A furnace door is drawn shut by a part on the handle's spindle, which has an 8 mm square behind a 12 mm shoulder and an M6 nut with a 12 mm washer. Seen from the front with the spindle axis as datum, a fixed 9 mm round pin points up at the axis from below and ends 38 mm from it, its rear side level with the shoulder; a quarter turn, from pointing left to pointing down, must hook behind that pin and draw the door in by 3 mm. A fixed lug, 5 mm square and 13 to 18 mm to the right of the axis, has to stop the turn at both ends. The handle gives up to 3 N·m, the door's insulation stands 46 mm to the left, the pin's support begins 55 mm below, and 3,600 are made a year.

Hook, ramp and stop can all come from one plate: mild steel S235, 4 mm thick, laser-cut, bent once and zinc-plated.

The tongue reaches 44 mm from the axis. It overlaps the pin by 6 mm and clears the insulation by 2 mm when it points left.

Its leading edge is a 16 mm ramp bent back by 12°, which gathers the door over 16 × sin 12° = 3.3 mm. Without friction, 3 N·m at 41 mm pulls with 3000 / 41 / tan 12° = 344 N. Where the 18 mm tongue leaves the hub, 25 mm from the pin, that is about 180 MPa. In 3 mm plate it would be about 320, above the steel's 235 MPa yield.

The hub is 36 mm across with a quarter cut away, 2.5 mm oversize on both edges. The 5 mm lug therefore allows exactly 90°. The square hole is 8.15 mm.

CAD program (FreeCAD, mm):

```python
"""Latch cam. A tongue with a bent ramp; the hub's notch gives a quarter turn"""

import FreeCAD as App
import Part
from FreeCAD import Vector
from math import cos, radians, sin

PLATE = 4
ROSE_D = 42
SQUARE = 8
STOP_W = 5
STOP_R = 18
CAM_REACH = 44
CAM_W = 18
RAMP_L = 16
RAMP_ANGLE = 12


def folded(points, length, t):
    """Sheet folded through the corners of its middle line; the inside radius is one thickness."""
    lefts = [Vector(a.z - b.z, 0, b.x - a.x).normalize() for a, b in zip(points, points[1:])]
    turns = [(p, (a + b) * (t / 2 / (1 + a.dot(b))), a.cross(b).y < 0)
             for p, a, b in zip(points, lefts[:1] + lefts, lefts + lefts[-1:])]
    outline = [p - half for p, half, _ in turns] + [p + half for p, half, _ in turns[::-1]]
    sheet = Part.Face(Part.makePolygon(outline + outline[:1])).extrude(Vector(0, length, 0))
    for p, half, left in turns[1:-1]:
        for corner, radius in zip((p + half, p - half), (t, 2 * t) if left else (2 * t, t)):
            middle = corner + Vector(0, length / 2, 0)
            sheet = sheet.makeFillet(radius, [e for e in sheet.Edges if e.CenterOfMass.isEqual(middle, 1e-4)])
    return sheet


mid, stop, ramp = -PLATE / 2, STOP_W / 2, radians(RAMP_ANGLE)

cam = Part.makeCylinder(STOP_R, PLATE, Vector(0, 0, -PLATE))
cam = cam.cut(Part.makeBox(ROSE_D, ROSE_D, PLATE, Vector(-stop, -stop, -PLATE)))
hub = Part.makeCylinder(STOP_R - STOP_W - 0.5, PLATE, Vector(0, 0, 0), Vector(0, 0, -1))
arm = Part.makeBox(CAM_W, CAM_REACH, PLATE, Vector(-CAM_W / 2, -CAM_REACH, -PLATE))
tongue = folded([Vector(0, -CAM_REACH, mid),
                 Vector(10, -CAM_REACH, mid),
                 Vector(10 + RAMP_L * cos(ramp), -CAM_REACH, mid - RAMP_L * sin(ramp))], 20, PLATE)
cam = cam.multiFuse([hub, arm, tongue]).removeSplitter()

hole = SQUARE + 0.15
cam = cam.cut(Part.makeBox(hole, hole, PLATE, Vector(-hole / 2, -hole / 2, -PLATE)))

# the tip's two corners: the ramp's end, then the arm's far side
for radius, side in ((12, max), (4, min)):
    tip = [e for e in cam.Edges if abs(e.CenterOfMass.y + CAM_REACH) < 1e-4]
    cam = cam.makeFillet(radius, [side(tip, key=lambda e: e.CenterOfMass.x)])

result = cam
Part.show(result)
```
